This frame joins a cabinet's wrap-round shell to its flat side panel. The shell is 2 mm sheet reaching 180 mm from the cabinet's middle; its outside has corners at (y, z) = (60, 0), (830, 0), (930, 230), (930, 965), (140, 965), (0, 765) and (0, 75), and is bent there to an inside radius of 18 mm. The panel lies on a plane 207 mm from the middle, with M5 screws at (72, 72), (796, 52), (878, 241), (878, 913), (167, 913) and (52, 749). Shell screws come in 155 mm from the middle: M6 in the floor at y = 110 and 785 and in the front at z = 350 and 720, M5 in the rear at z = 105, 385 and 675. Lifting bolts M8 pass the roof at y = 250 and 820 and screw into two steel bars, 20 mm wide and 25 mm high, which are bonded under the lips of this frame and of the one opposite; this side carries 78 kg. Rain, dust, and 20 cabinets a year.

The frame has to bring seven shell faces out to one flat plane. I cut it from a single 2 mm DC01 blank and fold each of the seven edges twice: first into a sloping facet, then into a lip that slides under the shell. The lip reaches in to 138 mm from the middle, so it overlaps the shell by 42 mm and takes its screws. Folding needs no tool of its own, and the seven mitres are closed by TIG and ground. The lips stop short of the shell's rounded corners, and left bare these would let rain in: the gap is 0.4 mm, and up to about 3 mm at the square corner (930, 965). So I bed the laps and the panel in polyurethane, and fill these corners with it from outside once the shell is on. It isn't drawn, and has to be laid afresh whenever the panel or a sheet of the shell has been off.

The opening's edge lies mostly 70 mm in from the outline, which leaves a flat land about 50 mm wide for the panel. Captive nuts are pressed into 6.4 mm holes for M5 and 8.7 mm for M6, since nobody can hold a nut behind a closed shell. The lifting bolts pass through 9 mm holes. 78 kg is about 770 N on two bolts. It bends the lips as well as pulling on the frame, so a lift with overload is to be tested.

The model, in CadQuery:

```python
"""Left inner band."""

import math
import cadquery as cq

X, Z = cq.Vector(1, 0, 0), cq.Vector(0, 0, 1)
CLEAR = {3: 3.4, 4: 4.5, 5: 5.5, 6: 6.6, 8: 9, 10: 11, 12: 13.5}
CLINCH_HOLE = 6.4
SHEET = 2
BEND_R = 3
STRAP_R = 18
BLEND_R = 12
MITRE_GAP = 0.4  # each fold stands this far back from its corner; the gap to be welded is 0.6 to 0.8, and up to about 4 at the folds
CLOSED_NUT = {4: (5.4, 7.9, 7.1, 5.8), 5: (6.4, 8.7, 9.6, 7), 6: (8.7, 10.9, 12.7, 8.6)}
OPENING_R = 15
EYE_THREAD = 8
TOWER_BEAM_Y = 1000
FRONT_BEAM_Y = 1675
TOWER_Y = 890
TOWER_L = 930
TOWER_H = 965
TOWER_HALF = 180
TOWER_INNER_FACE = 207
TOWER_OUTLINE = [(60, 0), (830, 0), (TOWER_L, 230), (TOWER_L, TOWER_H), (140, TOWER_H), (0, 765), (0, 75)]
INNER_DROP = 14
INNER_SCREWS = 52
INNER_OPENING = 70
REAR_SCREW_X = 155
REAR_SCREW_Z = (105, 385, 675)
TOWER_LIP_X = 138
TOWER_FEET_Y = (TOWER_BEAM_Y - TOWER_Y, FRONT_BEAM_Y - TOWER_Y)
TOWER_LIFT_YS = (250, 820)
TOWER_FLOOR_SCREW_Z = (350, 720)


def inset(points, by):
    """A convex outline, counter-clockwise, moved inward."""
    moved = []
    for a, b, c in zip(points[-1:] + points[:-1], points, points[1:] + points[:1]):
        u = (cq.Vector(b) - cq.Vector(a)).normalized()
        v = (cq.Vector(c) - cq.Vector(b)).normalized()
        moved.append((cq.Vector(b) + Z.cross(u + v) * (by / (1 + u.dot(v)))).toTuple()[:2])
    return moved


def bend(edge, length, angle, radius, t):
    """A bend along the x axis of edge, whose y points outward and z to the inside. Gives the bend and the plane of the next leg."""
    body = (
        cq.Workplane(cq.Plane(edge.origin, edge.xDir, edge.yDir * -1))
        .polyline([(0, 0), (length, 0), (length, -t), (0, -t)])
        .close()
        .revolve(angle, (0, radius), (1, radius))
    )
    sin, cos = math.sin(math.radians(angle)), math.cos(math.radians(angle))
    origin = edge.toWorldCoords((0, radius * sin, radius * (1 - cos)))
    return body, cq.Plane(origin, edge.xDir, edge.zDir * cos - edge.yDir * sin)


def leg(plane, points, t):
    return cq.Workplane(plane).polyline(points).close().extrude(-t)


def faceted_band(shape, face, strap_half, drop, opening, lip_x):
    """A side frame at x = face: each edge folds into a facet, then into a lip under the strap. The mitres are welded and ground."""
    depth = face - SHEET - strap_half - 4
    slope = math.atan2(depth, drop)
    first, second = BEND_R * math.tan(slope / 2), BLEND_R * math.tan(math.pi / 4 - slope / 2)
    width = math.hypot(depth, drop) - first - second
    spread = BEND_R * math.sin(slope) + width * math.cos(slope)
    lip = face - SHEET - depth - second - lip_x
    base = inset(shape, 2 * SHEET + drop + first)
    corners = [cq.Vector(face - SHEET, y, z) for y, z in base]

    inside = cq.Workplane("YZ", origin=(face - SHEET, 0, 0))
    window = cq.Sketch().polygon(opening + opening[:1]).vertices().fillet(OPENING_R)
    band = inside.polyline(base).close().extrude(SHEET).cut(inside.placeSketch(window).extrude(SHEET))

    for k in range(len(corners)):
        before, a, b, after = (corners[(k + i) % len(corners)] for i in (-1, 0, 1, 2))
        way, length = (b - a).normalized(), (b - a).Length - 2 * MITRE_GAP
        left, right = (math.tan(u.getAngle(v) / 2) for u, v in ((a - before, b - a), (b - a, after - b)))

        fold, facet = bend(cq.Plane(a + way * MITRE_GAP, way, X * -1), length, math.degrees(slope), BEND_R, SHEET)
        band = band.union(fold).union(
            leg(facet, [(0, 0), (length, 0), (length + spread * right, width), (-spread * left, width)], SHEET)
        )

        length += spread * (left + right)
        edge = cq.Plane(facet.toWorldCoords((-spread * left, width, 0)), way, facet.zDir)
        fold, land = bend(edge, length, 90 - math.degrees(slope), BLEND_R, SHEET)
        start, end = STRAP_R * left, length - STRAP_R * right  # the lip stops where the shell's corner rounds; polyurethane, not drawn, fills the gap there
        band = band.union(fold).union(leg(land, [(start, 0), (end, 0), (end, lip), (start, lip)], SHEET))
    return band


def pins(plane, origin, points, d, depth):
    """Round cutters at points of a plane."""
    return cq.Workplane(plane, origin=origin).pushPoints(points).circle(d / 2).extrude(depth)


PANEL_OUTLINE = [(0, 0), *TOWER_OUTLINE[1:-1]]
INNER_PANEL_SCREWS = inset(PANEL_OUTLINE, INNER_SCREWS + 20)[:1] + inset(PANEL_OUTLINE, INNER_SCREWS)[1:]
INNER_WINDOW = inset(TOWER_OUTLINE, INNER_OPENING)[1:-1] + [(INNER_OPENING, 130), (130, INNER_OPENING)]

floor_screws = [(REAR_SCREW_X, z) for z in TOWER_FLOOR_SCREW_Z]
foot_screws = [(REAR_SCREW_X, y) for y in TOWER_FEET_Y]
lifts = [(REAR_SCREW_X, y) for y in TOWER_LIFT_YS]
rear_screws = [(REAR_SCREW_X, z) for z in REAR_SCREW_Z]

result = (
    faceted_band(TOWER_OUTLINE, TOWER_INNER_FACE, TOWER_HALF, INNER_DROP, INNER_WINDOW, TOWER_LIP_X)
    .cut(pins("XZ", (0, TOWER_L, 0), floor_screws, CLOSED_NUT[6][0], 2 * SHEET))
    .cut(pins("XY", (0, 0, 0), foot_screws, CLOSED_NUT[6][0], 2 * SHEET))
    .cut(pins("XY", (0, 0, TOWER_H), lifts, CLEAR[EYE_THREAD], -2 * SHEET))
    .cut(pins("XZ", (0, 0, 0), rear_screws, CLINCH_HOLE, -2 * SHEET))
    .cut(pins("YZ", (TOWER_INNER_FACE, 0, 0), INNER_PANEL_SCREWS, CLINCH_HOLE, -SHEET))
)
```
